Sixty carts a year each need a base for about 12 kg of switchgear, lying against the back of a box 1,200 mm long and 336 mm high inside. It goes in through the box's front, where rims leave an opening of 1,164 x 292 mm. It must also spread 60 W of heat. Places are length/height in mm from its centre. M8 bolts fix it to the box at ±550/±120. Two controllers at -365/±73 have M6 screws on 174 x 114 grids. M8 insulator studs, 10 long, enter at -235/-109 and -195/-109. M3 spacers stand at 136, 260 and 384, each at heights -26 and -124. M5 screws enter at 70/85, 215/85, 470/85, -228/53, -188/137, -136/-83, -176/-7, -81/79, -131/79, -32/-70, -32/-20, -10/84, -10/134, 43/-52 and 87/-52.

With its back against the box, the plate leaves no room for nuts, so the devices screw into the plate itself. The insulators' studs settle the thickness: they are 10 mm long and would strike the box through anything thinner.

At that thickness aluminium is the better choice. It spreads the controllers' heat over the whole back of the box, and the plate weighs 9 kg where steel would weigh 26. I use 6061-T6, which holds threads well.

The outline is 1,160 x 286 mm, so it passes the opening with 2 mm free at each end and 3 mm above and below. Inside the box it has 20 mm free at each end and 25 mm above and below. The highest thread still has 3.5 mm of metal between it and the edge. Outline and the four 9 mm bolt holes are laser-cut; then 31 threads are drilled and tapped right through, from M3 to M8.

The model, in CadQuery:

```python
"""Mounting plate. Also spreads the controllers' heat into the box.
The devices' places are given from the cart's datum; on_box turns them into places from the plate's centre."""

import cadquery as cq

FLAP_Y = 150
BOX_Y = FLAP_Y
BOX_Z = 260
BOX_BOLTS = (1100, 240)
BASE_L, BASE_H, BASE_T = 1160, 286, 10
CONTROLLERS, CONTROLLER_SCREWS = [(-215, 187), (-215, 333)], (174, 114)
CONTACTOR = (-58, 355)
CONTACTOR_SCREWS = [(-20, -42), (20, 42)]
ISOLATOR = (-6, 215)
ISOLATOR_SCREWS = [(20, -38), (-20, 38)]
MAIN_FUSE, CHARGE_FUSE, CONTROL_FUSE, FUSE_SCREWS = (44, 339), (118, 215), (140, 369), [(0, -25), (0, 25)]
INSULATORS = [(-85, 151), (-45, 151)]
BOARD = (410, 185)
BOARD_HOLES = [(x, y) for x in (-124, 0, 124) for y in (-49, 49)]
RAIL = (420, 345)
RAIL_SCREWS = [(-200, 0), (-55, 0), (200, 0)]
CHARGE_AT = (215, 285)
CHARGE_SCREWS = [(-22, -77), (22, -77)]
CLEAR = {3: 3.2, 4: 4.5, 5: 5.5, 6: 6.6, 8: 9, 10: 11, 12: 13.5, 16: 17.5, 20: 22}


def grid(dx, dy):
    return [(i * dx / 2, j * dy / 2) for i in (-1, 1) for j in (-1, 1)]


def about(centres, points):
    return [(x + u, y + v) for x, y in centres for u, v in points]


def on_box(points):
    return about([(-BOX_Y, -BOX_Z)], points)


FUSES = [CHARGE_FUSE, CONTROL_FUSE]
MAIN_SCREWS = about([MAIN_FUSE], [(-v, u) for u, v in FUSE_SCREWS])   # the main fuse stands upright
GEAR_SCREWS = about([CONTACTOR], CONTACTOR_SCREWS) + about([ISOLATOR], ISOLATOR_SCREWS) + MAIN_SCREWS + about(FUSES, FUSE_SCREWS) + about([CHARGE_AT], CHARGE_SCREWS)
BASE_TAPS = {8: INSULATORS, 6: about(CONTROLLERS, grid(*CONTROLLER_SCREWS)), 5: GEAR_SCREWS + about([RAIL], RAIL_SCREWS), 3: about([BOARD], BOARD_HOLES)}

plate = (
    cq.Workplane("XY")
    .box(BASE_L, BASE_H, BASE_T, centered=(True, True, False))
    .edges("|Z")
    .fillet(5)
    .faces(">Z")
    .workplane(origin=(0, 0, BASE_T))
    .pushPoints(grid(*BOX_BOLTS))
    .hole(CLEAR[8])
)
for d, points in BASE_TAPS.items():
    plate = plate.faces(">Z").workplane(origin=(0, 0, BASE_T)).pushPoints(on_box(points)).hole(d)

result = plate
```
